Here is the pivot for a free-turning wrist joint. It links a bearing housing to the next link's hub, and the user's hand carries its weight.

Measure from the housing's front face, positive into the housing. Two ball bearings have 10 mm bores. The front one's inner ring starts at -1.5 mm; the rear one's ends at +35.5 mm. Outside, the hub has a 10 mm bore from -2.5 mm outward, at least 16 mm long, with a 3 mm cross pin at -12 mm. Behind the bearings, an encoder wheel clamps on 6 mm, up to +46 mm.

The hand pulls up to 70 N across the axis, 242 mm in front of the housing. The shaft must not slide out either way, and the hub may not rock. Dry, indoor air. Requirement: 72 a year.

The critical spot is the cross pin's hole: the pull's lever there is 230 mm, so 16.1 N m bends the shaft at its weakest section.

With a 5 mm bore for lightness and the 3 mm hole at the outer fibres, about 51 mm³ of section modulus is left, which gives about 315 MPa. I therefore turn it from 420 stainless bought tempered, with a yield of 600 MPa.

A collar of 12.5 mm, 1 mm long, stands between hub and front bearing and stops the shaft one way. Behind the rear bearing a clip in a 7 mm groove stops it the other way. The bore ends before that groove, so the shaft is solid there.

The hub's seat is 9.98 mm. That leaves 0.02 mm for retaining compound, which fills the play that a pin alone would leave. The bearings' seat is a full 10 mm. The tail steps down to 6 mm for the encoder wheel. Drilling the bore saves about 7 g on each shaft.

The part in CadQuery (millimetres):

```python
"""Gimbal shaft. Drilled hollow, to spare the hand its weight."""

from math import radians, tan
import cadquery as cq

LEAD = 0.4  # lead-in of bores and shaft ends
SLIP = 0.02  # off a shaft that slides into a reamed hole
F6900 = (10, 22, 6, 25, 1.5)
BLOCK_T = 19
HUB_PIN_D = 3
JOINT_L = 32
JOINT_PILOT = 2
JOINT_GAP, HAND_HUB_T = 2.5, 16
HUB_Z = -JOINT_GAP - BLOCK_T / 2
SHAFT_D, SHAFT_COLLAR, SHAFT_BORE, SHAFT_DRILLED = F6900[0], 12.5, 5, 48
CAP_ROOM = 16


def turned(*outline):
    """Revolves (diameter, z) corners about Z."""
    return cq.Workplane("XZ").polyline([(d / 2, z) for d, z in outline]).close().revolve(360, (0, 0), (0, 1))


CLIPS = {8: (6, 12, 0.7), 10: (7, 14, 0.9)}  # DIN 6799 for each shaft: groove, outside, thick; the groove is 0.05 wider
CLIP_Z = JOINT_L + JOINT_PILOT + F6900[4]

d, stub, start, end, ring = SHAFT_D, SHAFT_D - SLIP, -JOINT_GAP - HAND_HUB_T, JOINT_L + CAP_ROOM - 2, -F6900[4]
groove, behind, step = CLIPS[d][0], CLIP_Z + CLIPS[d][2] + 0.05, CLIP_Z + 2.4
drilled = start + SHAFT_DRILLED
tip = drilled + SHAFT_BORE / 2 / tan(radians(59))  # the drill's cone

shaft = turned((0, start), (stub - 2 * LEAD, start), (stub, start + LEAD), (stub, -JOINT_GAP), (SHAFT_COLLAR, -JOINT_GAP), (SHAFT_COLLAR, ring), (d, ring),
               (d, CLIP_Z), (groove, CLIP_Z), (groove, behind), (d, behind), (d, step - LEAD), (d - 2 * LEAD, step), (6, step), (6, end - LEAD), (6 - 2 * LEAD, end), (0, end))
bore = turned((0, start), (SHAFT_BORE, start), (SHAFT_BORE, drilled), (0, tip))
pin_hole = cq.Workplane("XZ", origin=(0, 0, HUB_Z)).circle(HUB_PIN_D / 2).extrude(d / 2, both=True)

result = shaft.cut(bore).cut(pin_hole)
```
